White nose cover for an indoor robot that is rented out and gets bumped. Datum: floor level under the middle of the drive axle; nose toward −Y, Z up.

- Below, it stands inside an apron whose opening reaches X ±200 and Y −256. The apron hides everything under Z 160.
- Above, it meets a 3 mm light band that follows the body's outline (X ±198, Y −258), 3.2 mm inside it. The lower edge of the band's visible part runs from Z 289 at the nose to Z 272 at Y −160; the band itself runs on 7 mm lower, behind the cover. Behind Y −160 the cover meets the deck, whose foot is at Z 272. The cover carries the band. Once the side panels and the apron are off, both drop 12 mm and come off forward.
- Two M4 screws on each side, at Y −123, Z 172 and 240, into posts whose rubber pads end at X ±196.2. The side panels hide the screws.
- Openings on the centre line: a round-ended lamp frame, 101.6 x 21.6 mm, at Z 262, and an 18.2 mm sensor collar at Z 173. A flat takes an 80 x 42 mm badge at Z 224.
- It must shed water. 150 a year.

At 150 a year a steel mould for a cover nearly 400 mm wide doesn't pay. I form it from ABS, 3 mm thick, over a simple tool and rout the edges and openings. ABS takes knocks and needs no paint.

The shell is open to the rear and leaves the tool that way, so its sides have 3 degrees of draft. It starts at Z 150, 10 mm below the apron's edge, and stays 2 mm inside the apron. Under the brow the face is scooped back by 7 mm, and the lamp straddles the foot of the slope.

The top edge is cut 0.6 mm below the band's visible part. The band laps behind it and is bonded there, so both come off as one. The side holes are 5 mm for M4, to allow for forming tolerance.

The badge's flat is routed into the curved wall and leaves only about 0.6 mm at its lower middle. The bonded badge has to back it up. The flat is a recess up to 2.4 mm deep. Cut to exactly the badge's size, it would leave no play and the badge might not go in, so it measures 80.4 x 42.4 mm, which gives 0.2 mm all round. Its corners have a radius of 5 mm, and I ask the badge's designer for the same on the badge.

CAD program (CadQuery, mm):

```python
"""Front cover. White front: scooped under a brow, with the lamp window, a flat for the badge and the hole of the depth camera."""

import math
import cadquery as cq


def polar(radius, degrees, centre=(0, 0)):
    return centre[0] + radius * math.cos(math.radians(degrees)), centre[1] + radius * math.sin(math.radians(degrees))


WALL = 3                                  # formed ABS
SEAM = 0.6                                # gap between two covers
BROW_PLAN = (198, 258, 108, 520)
CHEEK_PLAN = (198, 251, 108, 700)
CHIN_PLAN = (198, 254, 104, 700)
BODY_X = BROW_PLAN[0]
NOSE_Y = -BROW_PLAN[1]
DRAFT = 3                                 # degrees, on formed walls
DECK_FOOT = 272
DECK_Z = 324
BAND_END = -160
BAND_FOOT = (289, DECK_FOOT)
BROW_Z, BROW_DROOP = 281, 0.5             # crease over the front scoop: height at the nose, fall per mm
COVER_FOOT, COVER_END = 150, 114
COVER_SCREW_Y, COVER_SCREW_Z = 123, (172, 240)                       # behind the side panels
LAMP_Z = 262
LAMP_BEZEL = (102, 22)
BADGE_Z, BADGE_SIZE, BADGE_Y = 224, (80, 42), -250
BADGE_PLAY = 0.2                          # all round the badge in its recess
EYE_Z = 173
EYE_D = 18


def slope(degrees):
    return math.tan(math.radians(degrees))


def corner_of(plan):
    """Centre of a plan's front left corner, and the angle from the nose at which that corner begins."""
    half_w, half_l, corner, bow = plan
    start = math.asin((half_w - corner) / (bow - corner))
    return (half_w - corner, bow - half_l - (bow - corner) * math.cos(start)), math.degrees(start)


def plan_arcs(plan, inset=0.0, steps=8, short=0):
    """Points on the three arcs of a plan's front, from the right side round to the left; they stop `short` degrees before the sides."""
    half_w, half_l, corner, bow = plan
    centre, start = corner_of(plan)
    left = [polar(corner - inset, start - 90 + (90 - short - start) * k / steps, centre) for k in range(steps + 1)]
    nose = [polar(bow - inset, -90 + start * (2 * k / steps - 1), (0, bow - half_l)) for k in range(steps + 1)]
    return [[(-x, y) for x, y in reversed(left)], nose, left]


def plan_ring(plan, inset, height, end):
    """The front of a plan, with drafted sides, closed across at y = -end; each point is lifted to height(y)."""
    arcs = [[cq.Vector(x, y, height(y)) for x, y in arc] for arc in plan_arcs(plan, inset, short=DRAFT)]
    x, y, _ = arcs[2][-1].toTuple()
    tails = [cq.Vector(s * (x - (end + y) * slope(DRAFT)), -end, height(-end)) for s in (1, -1)]
    lines = [cq.Edge.makeLine(a, b) for a, b in zip((arcs[2][-1], *tails), (*tails, arcs[0][0]))]
    return cq.Wire.assembleEdges([*(cq.Edge.makeSpline(arc) for arc in arcs), *lines])


def cover_form(inset, spare, rings):
    """Through (plan, height) rings from the foot up; with `spare` it runs on past its edges, and its ends have draft."""
    def past(ring, way):
        return ring[0], lambda y: ring[1](y) + way * (spare + (y - NOSE_Y) * slope(DRAFT + 1))

    if spare:
        rings = [past(rings[0], -1), *rings, past(rings[-1], 1)]
    wires = [plan_ring(plan, inset, height, COVER_END - spare) for plan, height in rings]
    return cq.Workplane(obj=cq.Solid.makeLoft(wires, True))


def front_form(inset, spare=0):
    def brow(drop):
        return lambda y: BROW_Z - drop - BROW_DROOP * (y - NOSE_Y)

    scoop = [(CHIN_PLAN, lambda y: COVER_FOOT), (CHEEK_PLAN, brow(30)), (CHEEK_PLAN, brow(18 - 0.4 * inset))]
    return cover_form(inset, spare, [*scoop, (BROW_PLAN, brow(-0.4 * inset)), (BROW_PLAN, lambda y: BAND_FOOT[0])])


cover = front_form(0).cut(front_form(WALL, 2))

edge = BAND_FOOT[1] - SEAM
band = (
    cq.Workplane("YZ")
    .polyline([(NOSE_Y - 1, BAND_FOOT[0] - SEAM), (BAND_END, edge), (0, edge), (0, DECK_Z), (NOSE_Y - 1, DECK_Z)])
    .close()
    .extrude(300, both=True)
)

# What is routed from the front: the flat for the badge, and the lamp's window.
badge = (
    cq.Workplane("XZ", origin=(0, BADGE_Y, BADGE_Z))
    .rect(BADGE_SIZE[0] + 2 * BADGE_PLAY, BADGE_SIZE[1] + 2 * BADGE_PLAY)
    .extrude(30)
    .edges("|Y")
    .fillet(5)
)
lamp = cq.Workplane("XZ", origin=(0, -240, LAMP_Z)).slot2D(*LAMP_BEZEL).extrude(30)

eye = cq.Workplane("XZ", origin=(0, NOSE_Y, EYE_Z)).circle((EYE_D + 0.5) / 2).extrude(-20)

cover_screw_holes = (
    cq.Workplane("YZ")
    .pushPoints([(-COVER_SCREW_Y, z) for z in COVER_SCREW_Z])
    .circle(2.5)
    .extrude(BODY_X + 5, both=True)
)

result = cover.cut(band).cut(badge).cut(lamp).cut(eye).cut(cover_screw_holes)
```
